Design the ring by which a user sets how stiffly the microscope's coarse focus turns. Distances are from the body's flat face, outward along the knob's axis.

The ring works on a fixed M24 x 1 thread that runs from 0.7 to 6.5. A 24.8 mm collar beyond the thread, starting at 8.5, is its end stop. It pushes a wave washer, 25.3 x 35 mm, towards a turning gear carrier that is 44 mm across and starts at 10.2. At the middle setting the washer's back lies at 8.0; allow half a millimetre either way. The coarse knob, 56 mm across, starts at 19 and turns too.

Fingers must reach the ring easily, and it mustn't creep while the knob beside it is used. Keep fingers and dust off the washer. 400 a year.

With a 1 mm pitch, half a turn gives the half millimetre asked for. The thread is 6.5 mm long and ends in the face that pushes the washer. That face lies at 8.0 in the middle setting and meets the collar half a turn later.

From there a skirt of 50 mm bore reaches over washer and carrier, 3 mm clear of the carrier all round. The ring is 16.7 mm long and spans 1.5 to 18.2. Fully tightened it is still 0.3 mm from the knob. At 58 mm across it stands 1 mm proud of the knob, so fingers find it.

To stop creep, a nylon-tipped M3 screw presses on the fixed thread. Its radial hole is threaded out to 20 mm radius and is 3.4 mm clear beyond, so a short screw does and the key still reaches it. The ring is turned from 6061 and anodised black.

The part in OpenSCAD (millimetres):

```openscad
// Tension ring. z = 0 is its end next to the body, and z runs outward; in the
// middle setting that end lies 1.5 mm from the body's flat face.
// RING_AT and WAVE_AT count from the middle of the body, 51 mm inside that face.

$fn = 96;

CLEAR = 3.4;  // screw clearance hole for M3
RING_THREAD = 24;
RING_AT = 52.5;
WAVE_AT = 59;
RING_SET = 3.25;
RING_TAPPED = 20;

// [diameter, z]
RING_OUTSIDE = [[56, 0], [58, 1], [58, 16.2], [57, 16.7]];
RING_BORE = [
    [RING_THREAD, 0],
    [RING_THREAD, WAVE_AT - RING_AT],
    [50, WAVE_AT - RING_AT],
    [50, 16.7]
];

// A round piece with a bore through it.
module turned(outside, bore) {
    inside = [for (i = [len(bore) - 1 : -1 : 0]) bore[i]];
    rotate_extrude()
        polygon([for (p = concat(outside, inside)) [p[0] / 2, p[1]]]);
}

// A hole up from z = 0: a thread, and clearance beyond it.
module sunk_thread(d, length, reach) {
    cylinder(d = d, h = reach);
    translate([0, 0, length])
        cylinder(d = CLEAR, h = reach - length);
}

difference() {
    turned(RING_OUTSIDE, RING_BORE);

    // for the screw that brakes it on its thread
    translate([0, 0, RING_SET])
        rotate([0, 90, 0])
            sunk_thread(3, RING_TAPPED, 30);
}
```
